- Houses a data radio on the deck of an inspection crawler.
- Radio module: 34 × 16 × 100 mm, 3 W. It hangs from one end plate by its antenna socket, 12 mm off the middle and 30 mm above the deck.
- Beside it a 4 mm lead needs a 20 mm bend.
- End plates: 89 mm wide, 55 mm high, one at each end, each with M3 screws at ±39 mm across and 5.5 and 49.5 mm above the deck.
- Deck: 4 mm sheet with M4 threads at ±47 mm along the case and ±55 mm across it.
- Surroundings: ash, drips and knocks.
- Yearly need: 40.

Everything but the holes is the same along the whole length, so an extrusion does the work and the saw finishes it. At 128 mm a piece, 40 cases use about 5 m of profile a year, so one small batch lasts for years. I choose 6063-T6, which extrudes well in thin walls.

The section is 89 × 55 mm with a cavity of 83.4 × 49 mm. Walls are about 3 mm, and 2 mm at the bottom of the shallow grooves on top and sides. A square of 7 mm in each inner corner gives the end plates' M3 threads their metal, 8 mm deep at both ends. The floor runs out to a foot 122 mm wide and 3 mm thick, so the four deck screws stay outside the cavity and can be reached from above.

Screwed bare on the sawn ends, the end plates would let drips and fine ash creep in to the radio. So I bed each plate in a thin bead of neutral-cure silicone, which gives off no acid that could corrode the radio. The bead runs all round the cavity and passes inside the four screws, so that their clearance holes can't lead water past it; the rim is at least 2 mm wide, which is enough for it. Whoever takes a plate off cuts the bead, and lays a new one before the plate goes back.

CAD program (FreeCAD, mm):

```python
"""Radio case."""

import FreeCAD as App
import Part
from FreeCAD import Vector

PITCH = {2: 0.4, 2.5: 0.45, 3: 0.5, 4: 0.7, 5: 0.8, 6: 1.0, 8: 1.25}
CLEARANCE = {2: 2.4, 2.5: 2.9, 3: 3.4, 4: 4.5, 5: 5.5, 6: 6.6, 8: 9}
UP = Vector(0, 0, 1)
DOWN = Vector(0, 0, -1)
FRONT = Vector(0, -1, 0)
CORNERS = [(sx, sy) for sx in (1, -1) for sy in (1, -1)]
RADIO = (128, 89, 55)
RADIO_WALL = 2.4
RADIO_FOOT = (122, 3)
RADIO_SCREW = (47, 55)
RADIO_RIBS = 17
RADIO_RIB_PITCH = 4.6
RADIO_PORT = (39, 5.5)


def clear(points, m, depth, along=DOWN):
    """Clearance holes."""
    return [Part.makeCylinder(CLEARANCE[m] / 2, depth, Vector(*p), along) for p in points]


def tapped(points, m, length, along=DOWN):
    """Tapped holes, drilled three pitches deeper."""
    holes = []
    for p in points:
        holes.append(Part.makeCylinder((m - PITCH[m]) / 2, length + 3 * PITCH[m], Vector(*p), along))
        holes.append(Part.makeCylinder(m / 2, length, Vector(*p), along))
    return holes


def grid(x, y, z, at=(0, 0)):
    """The four corners of a rectangle."""
    return [(at[0] + sx * x, at[1] + sy * y, z) for sx, sy in CORNERS]


def bar(width, height, x, y):
    """A rectangular bar as long as the radio, centred on x and y."""
    return Part.makeBox(width, height, RADIO[0], Vector(x - width / 2, y - height / 2, -RADIO[0] / 2))


def radio_body():
    """The finned box's extrusion: x across it, y up from the deck."""
    w, h = RADIO[1] / 2, RADIO[2]
    outline = [(-w, 0), (w, 0), (w, h - 3), (w - 3, h), (3 - w, h), (-w, h - 3), (-w, 0)]
    profile = Part.Face(Part.makePolygon([Vector(x, y, -RADIO[0] / 2) for x, y in outline]))
    body = profile.extrude(Vector(0, 0, RADIO[0]))
    body = body.fuse(bar(*RADIO_FOOT, 0, RADIO_FOOT[1] / 2)).removeSplitter()

    cuts = [bar(1.8, 2.4, (i - (RADIO_RIBS - 1) / 2) * RADIO_RIB_PITCH, h) for i in range(RADIO_RIBS)]
    cuts += [bar(1.6, 2, s * w, y) for s in (1, -1) for y in (18, 24, 30, 36)]
    cuts.append(bar(2 * (w - RADIO_WALL - 0.4), h - 2 * RADIO_WALL - 1.2, 0, h / 2 - 0.3))
    body = body.cut(cuts)

    return body.fuse([bar(7, 7, x, y) for x, y, _ in radio_ports(0)]).removeSplitter()


def radio_ports(z):
    return grid(RADIO_PORT[0], RADIO[2] / 2 - RADIO_PORT[1], z, (0, RADIO[2] / 2))


RADIO_HOLES = (tapped(radio_ports(RADIO[0] / 2), 3, 8) + tapped(radio_ports(-RADIO[0] / 2), 3, 8, UP)
               + clear([(x, RADIO_FOOT[1], z) for z, x, _ in grid(*RADIO_SCREW, 0)], 4, RADIO_FOOT[1], FRONT))

# Each end plate is bedded in neutral-cure silicone, all round the cavity and inside the screws
part = radio_body().cut(RADIO_HOLES)

result = part.removeSplitter()
Part.show(result)
```
